The suction fan of a window cleaning robot needs a front disc that closes its blades and leads the air in. It turns with the wheel at 22,500 rpm. Measure from the fan's axis, heights from the pane, intake from below. The wheel is PA6-GF30, 32.5 mm in radius. Its seven blades hang down to z 27.7 and are 1.1 mm thick at their edges, which carry a ridge 0.3 mm high. Each follows an arc through radius 14.5 at 0°, 23 at −36° and 31.5 at −56°. The fixed housing below has its floor between z 23.8 and 25.8, with an inlet hole of 14.2 mm radius. Air flows at 6.5 l/s against 2,800 Pa, and it is damp. Little of it may slip back from the rim to the inlet. The wheel is balanced once you are on it. Quantity: 50,000 a year.

Joined to seven thin blade edges and spun at 77 m/s, this disc has to become one piece with the wheel. I mould it in the same PA6-GF30 so that it can be welded by ultrasound. Density times speed squared gives about 8 MPa as a measure of the hoop stress, which is small for this material.

The disc is 1.4 mm thick and as wide as the wheel. Seven grooves, 1.2 mm wide and 0.6 mm deep, follow the blades and place the disc by themselves. Half of the depth takes the blade, the other half a small melting ridge on its edge; the disc settles by that 0.3 mm in the weld. Under each groove 0.8 mm remains.

Round the eye, 25 mm across, a neck of 13.7 mm radius reaches down into the housing's hole. The gap there, 0.5 mm at the neck's end and 0.44 mm at the top of the housing's floor, does not by itself hold back enough of the air that would return to the inlet. The air spinning under the disc takes up some 800 of the 2,800 Pa; the other 2,000 drive air at 58 m/s through 38 mm², and with a discharge factor of 0.65 that is 1.4 l/s, over a fifth of the 6.5 l/s. So I ask the housing's designer for a ring of soft closed-cell foam, glued to the floor round the neck, 27.5 mm inside, 36 mm outside and 0.5 mm thick, in which the neck wears its own narrow clearance. If that comes to 0.1 mm all round, it is 9 mm² and passes 0.3 l/s, a twentieth of the flow. The disc's underside lies 0.8 mm above the floor, so it clears the foam by 0.3 mm and doesn't drag on it. The housing doesn't have this ring yet and must get it before the fan is made; without it the 1.4 l/s still slip back, which is more than the brief allows. The eye's edge is rounded where the air turns outwards.

The part in CadQuery (millimetres):

```python
"""Impeller shroud."""

import math
import cadquery as cq

WALL = 2
DUCT_TOP = 22.8
GASKET_ROOM = 1
COVER_Z = DUCT_TOP + GASKET_ROOM
WELL_FLOOR = COVER_Z + WALL
IMPELLER_R, EYE_R, IMPELLER_T = 32.5, 12.5, 1.4
SHROUD_TOP = 28
BLADE_SUNK = 0.3
DIRECTOR_H = 0.3
BLADES, BLADE_T = 7, 1.3
BLADE_LINE = [(14.5, 0), (23, -36), (31.5, -56)]  # radius, angle


def polar(r, angle, y=0):
    return r * math.cos(math.radians(angle)), y + r * math.sin(math.radians(angle))


def blade_plan(thickness, z):
    """A round-ended slot along the blade's line, at height z."""
    line = cq.Edge.makeThreePointArc(*[cq.Vector(*polar(r, angle)) for r, angle in BLADE_LINE])
    h = thickness / 2

    def beside(t, along, across):
        p, d = line.positionAt(t), line.tangentAt(t)
        return p.x + along * d.x - across * d.y, p.y + along * d.y + across * d.x

    return (
        cq.Workplane("XY", origin=(0, 0, z))
        .moveTo(*beside(0, 0, h))
        .threePointArc(beside(0.5, 0, h), beside(1, 0, h))
        .threePointArc(beside(1, h, 0), beside(1, 0, -h))
        .threePointArc(beside(0.5, 0, -h), beside(0, 0, -h))
        .threePointArc(beside(0, -h, 0), beside(0, 0, h))
        .close()
    )


def make_impeller_shroud():
    under = SHROUD_TOP - IMPELLER_T  # leaves 0.3 above the foam ring that the housing must still get round the neck
    shroud = (
        cq.Workplane("XZ")
        .polyline([
            (EYE_R, WELL_FLOOR - 1.4),
            (EYE_R + 1.2, WELL_FLOOR - 1.4),
            (EYE_R + 1.3, under),
            (IMPELLER_R, under),
            (IMPELLER_R, SHROUD_TOP),
            (EYE_R + 0.1, SHROUD_TOP),
        ])
        .close()
        .revolve(360, (0, 0, 0), (0, 1, 0))
        .faces(">Z")
        .edges(cq.selectors.RadiusNthSelector(0))
        .fillet(0.8)
    )
    groove = blade_plan(BLADE_T - 0.1, SHROUD_TOP).extrude(-BLADE_SUNK - DIRECTOR_H)
    for k in range(BLADES):  # the blades' edges are welded into these grooves
        shroud = shroud.cut(groove.rotate((0, 0, 0), (0, 0, 1), k * 360 / BLADES))
    return shroud


result = make_impeller_shroud()
```
